The back of a robot's head comes off for service, and below each ear something must line it up with the fixed front half every time it goes back on. Both halves are 3 mm ABS shells that meet on an upright plane; in that plane their outer face runs through (x, z) = (66, 1246), (80, 1258) and (103, 1291) mm, measured from the head's middle and from the floor, with a 100 mm neck ring ending at x = 50 and an ear pod beginning above. One screw elsewhere holds the back on, and the neck ring and a strip inside the crown keep it from sinking, so this part only guides and takes light knocks. Two go in each head, 600 a year.

A tongue that stays with the front half does the job: it is glued in there, and the back half slides over it. ABS bonds well to the ABS shell, and a strip sheared from sheet and bent hot needs no mould. It is not cut by laser, which melts the edges of ABS and drives toxic fumes out of it.

It is 20 mm wide, so 10 mm are bonded and 10 mm stand out as a guide. At 2 mm thick it is stiff enough over that short reach. The edges lie nominally 0.15 mm inside the shells' inner face, and 0.1 to 0.4 mm along the straight runs, which is the bond line in front and the sliding clearance behind, so the seam closes without a visible step. The strip is flat across its width while the shells curve and lean in from the seam, so the gap grows to 0.7 to 1 mm at the seam itself. The glue must fill that: a methacrylate does, a thin instant glue doesn't.

The strip is about 57 mm long and stays between neck ring and ear pod. Three straight runs follow the contour there, so two bends are enough.

CAD program (CadQuery, mm):

```python
"""Cheek strip."""

import math
import cadquery as cq

SIDES = (1, -1)  # left, right
BODY_WALL = 3
DRAFT = 2  # degrees by which a half shell leans in from its seam
STRIP_T = 2
BACK, LEFT, RIGHT = 90, 0, 180  # angles round a section; the head's sections follow one another from ear to ear, and there BACK is down
HEAD_Z = 1370
HEAD_ROWS = [(0, 132, 132, 152, 2.05, 2), (42, 128, 128, 143, 2.05, 2), (82, 105, 106, 113, 2.05, 2), (107, 70, 72, 74, 2, 2), (115, 52, 53, 53, 2, 2),
             (126, 49, 50, 50, 2, 2), (142, 37, 38, 38, 2, 2), (149, 17, 17, 17, 2, 2), (149, 6, 6, 6, 2, 2)]
START, END, RUNS = 0.615, 0.71, 3  # the strip's stretch of the head, and its straight runs
BOND, WIDTH = 0.15, 20


def level(rows):
    """A cage: for each row the front, widest and back point (y, z), then half width and the two fullnesses."""
    return tuple((-front, z, 0, z, back, z, half, *full) for z, half, front, back, *full in rows)


HEAD = level([(-x, *rest) for x, *rest in HEAD_ROWS[:0:-1]] + HEAD_ROWS)


def blend(cage, t):
    """The row at t (0 to 1) on the cubic B-spline that the cage controls."""
    knots = [0] * 3 + list(range(len(cage) - 2)) + [len(cage) - 3] * 3
    t *= len(cage) - 3
    k = min(max(int(t), 0), len(cage) - 4)
    rows = cage[k:k + 4]
    for depth in (1, 2, 3):
        shares = [(t - knots[k + j]) / (knots[k + j + 4 - depth] - knots[k + j]) for j in range(depth, 4)]
        rows = [[u + (v - u) * share for u, v in zip(a, b)] for a, b, share in zip(rows, rows[1:], shares)]
    return rows[0]


def skin_point(cage, t, angle, inset=0.0, side=None):
    """The point at t along the body and at an angle round it, inset along the normal. side: the half whose draft it has."""
    if inset:
        round_it = skin_point(cage, t, angle + 0.5, 0, side) - skin_point(cage, t, angle - 0.5, 0, side)
        along_it = skin_point(cage, t + 1e-4, angle, 0, side) - skin_point(cage, t - 1e-4, angle, 0, side)
        return skin_point(cage, t, angle, 0, side) - round_it.cross(along_it).normalized() * inset
    y0, z0, y1, z1, y2, z2, half, n_front, n_back = blend(cage, t)
    c, s = math.cos(math.radians(angle)), math.sin(math.radians(angle))
    n = n_back if s > 0 else n_front
    r = (abs(c) ** n + abs(s) ** n) ** (-1 / n)
    u, v, length = r * c, r * s, math.hypot(y2 - y0, z2 - z0) / 2
    lean = math.tan(math.radians(DRAFT)) * (abs(v) if side is None else r * math.cos(math.radians(angle - side)))
    u, v = (u, v * (1 - lean * half / length)) if side in (LEFT, RIGHT) else (u * (1 - lean * length / half), v)
    y, z = (mid + v * (back - front) / 2 + v * v * ((back + front) / 2 - mid) for front, mid, back in ((y0, y1, y2), (z0, z1, z2)))
    return cq.Vector(half * u, y, z)


def solve(error, low, high):
    """Where error() changes its sign between low and high."""
    for _ in range(30):
        mid = (low + high) / 2
        low, high = (mid, high) if (error(mid) > 0) == (error(low) > 0) else (low, mid)
    return low


def strip(corners, t, radii, width):
    """A bent sheet across the XZ plane, from the corners of its mid line. radii: inside the bends."""
    normals = [cq.Vector(0, 0, 1).cross(b - a).normalized() for a, b in zip(corners, corners[1:])]
    mitres = [(a + b) * (t / 2 / (1 + a.dot(b))) for a, b in zip([normals[0], *normals], [*normals, normals[-1]])]
    outline = [p - m for p, m in zip(corners, mitres)] + [p + m for p, m in zip(corners, mitres)][::-1]
    body = (
        cq.Workplane("XZ", origin=(0, width / 2, 0))
        .polyline([(p.x, p.y) for p in outline])
        .close()
        .extrude(width)
    )
    for corner, mitre, before, after, inside in zip(corners[1:], mitres[1:], normals, normals[1:], radii):
        inward = mitre * math.copysign(1, before.cross(after).z)
        for p, radius in ((corner + inward, inside), (corner - inward, inside + t)):
            body = body.edges(cq.selectors.NearestToPointSelector((p.x, 0, p.y))).fillet(radius)
    return body


def behind_seam(cage, t, seam, wall, bond, width):
    """The middle of a strip whose edges lie a bond line inside both halves, in the seam's plane."""
    at = skin_point(cage, t, seam, wall, (seam + 90) % 360)
    across = cq.Vector(-math.sin(math.radians(seam)), math.cos(math.radians(seam)), 0)
    inward = skin_point(cage, t, seam, wall + 1) - skin_point(cage, t, seam, wall)
    inward, sink = (inward - across * inward.dot(across)).normalized(), []
    for way in SIDES:
        def beside(angle):
            return skin_point(cage, t, angle, wall, (seam + 90 * way) % 360) - at
        sink.append(beside(solve(lambda angle: way * beside(angle).dot(across) - width / 2, seam, seam + 60 * way)).dot(inward))
    p = at + inward * (max(sink) + bond + STRIP_T / 2)
    return cq.Vector(p.z, HEAD_Z - p.y, 0)


def strip_line():
    """The corners of the strip's mid line, and the radii of its bends: each is as wide as the runs beside it allow."""
    on = [behind_seam(HEAD, START + (END - START) * k / RUNS, BACK, BODY_WALL, BOND, WIDTH) for k in range(RUNS + 1)]
    line = [on[0], *[b + (b * 2 - a - c) * (1 / 8) for a, b, c in zip(on, on[1:], on[2:])], on[-1]]
    return line, [math.floor((min((b - a).Length, (c - b).Length) / 2 - STRIP_T) / math.tan((b - a).getAngle(c - b) / 2))
                  for a, b, c in zip(line, line[1:], line[2:])]


# It is bonded into one half first, and guides the other.
line, radii = strip_line()
result = strip(line, STRIP_T, radii, WIDTH)
```
